The index finger scrolls and selects on a handheld cell counter with a small wheel at the back of its neck. The wheel rocks 15° each way and is pushed in to select. Please design the wheel, for 3,000 counters a year.

Sizes are from the axis of the jog switch's stem.
- Stem: 3.5 mm in diameter, 4.5 mm long up to a shoulder 4 mm in diameter, with a flat 1.1 mm from the axis on the side toward the circuit board. It turns and moves in with the wheel.
- The switch clicks within 0.55 mm of push and bottoms at 0.9 mm. Its springs centre the wheel.
- The circuit board's face is 8.4 mm from the axis, on the side away from the finger.
- The case's outer surface is 8.6 mm from the axis on the finger's side. Its window is 5.3 mm along the stem and 19.4 mm across.
- A finger may push with 30 N. This must not land on the switch.
- The surface is wiped with 70% ethanol.

The finger needs a rim that stands out of the case, and the board leaves little room on the other side. The rim's radius is 11.3 mm, which puts it 2.7 mm proud. A full disc of that radius would run into the board at 8.4 mm, so the wheel is a sector on a hub. Rocked 15°, the sector still clears the ends of the window.

A post on the hub faces the board. It ends 7.7 mm from the axis, so it lands after 0.7 mm: past the click, but before the switch bottoms at 0.9 mm. Its end is curved about the axis, which keeps that gap nearly the same when the wheel is rocked. At 30 N the post carries 30 / (2.2 × 4.5) = 3 MPa.

The wheel is moulded in acetal. Its D-shaped hole is 0.05 mm under the stem for a push fit, and the window, 0.4 mm away on each side, keeps it on. This fit stretches the hub by up to 0.05 / 3.5 = 1.4% for good, and ABS strained that far can crack when ethanol runs in through the window. Acetal stands both the strain and the ethanol. The sector is hollowed 3 mm deep from one face to keep the walls even. Nine shallow grooves give the finger grip.

The model, in build123d:

```python
"""Control wheel, moulded in acetal. About x. A ribbed sector on a hub with a flat. The post over the hub meets the board before the switch bottoms."""

import math
from build123d import *

BOARD_Z = 1.4
WHEEL_Z = -7
WHEEL_R = 11.3
WHEEL_T = 4.5
WHEEL_PUSH = 0.7
WHEEL_POST = BOARD_Z - WHEEL_Z - WHEEL_PUSH
ALONG = Rot(0, 90, 0)


def rib(x0, x1, y0, y1, tip, root, draft=0.7):
    """A drafted block along z, to these sizes at its tip."""
    (y0, y1), more = sorted((y0, y1)), abs(root - tip) * math.tan(math.radians(draft))
    return Solid.make_loft([Wire.make_polygon([(x0 - m, y0 - m, z), (x1 + m, y0 - m, z), (x1 + m, y1 + m, z), (x0 - m, y1 + m, z)]) for z, m in ((tip, 0), (root, more))], True)


def turned(*profile):
    """A round about x from (x, diameter) corners."""
    return Solid.revolve(Face(Wire.make_polygon([(x, d / 2) for x, d in profile])), 360, Axis.X)


def bore(x0, d0, x1, d1):
    return turned((x0, 0), (x0, d0), (x1, d1), (x1, 0))


def jog_stem(more):
    return bore(-WHEEL_T / 2, 3.5 + 2 * more, WHEEL_T / 2 + 0.5, 3.5 + 2 * more) - rib(-5, 5, -3, 3, 1.1 + more, 3, 0)


with BuildPart() as wheel:
    with BuildSketch(Plane.YZ.offset(WHEEL_T / 2)):
        Circle(WHEEL_R)
        with PolarLocations(WHEEL_R + 0.2, 9, 238, 72):
            Circle(0.5, mode=Mode.SUBTRACT)
        Polygon((0, 2), (-9.5, -12), (9.5, -12), align=None, mode=Mode.INTERSECT)
        Circle(3.4)
    extrude(amount=-WHEEL_T, taper=0.6)
    add(ALONG * rib(-9, -2, -1.1, 1.1, -WHEEL_T / 2, WHEEL_T / 2, 0.6) & bore(-WHEEL_T / 2, 2 * WHEEL_POST - 0.1, WHEEL_T / 2, 2 * WHEEL_POST))
    with BuildSketch(Plane.YZ.offset(WHEEL_T / 2)):
        Circle(9.5)
        Polygon((0, -0.8), (-7.6, -12), (7.6, -12), align=None, mode=Mode.INTERSECT)
        Circle(3.6, mode=Mode.SUBTRACT)
    extrude(amount=1.5 - WHEEL_T, taper=0.6, mode=Mode.SUBTRACT)
    add(jog_stem(-0.025), mode=Mode.SUBTRACT)

result = wheel.part
```
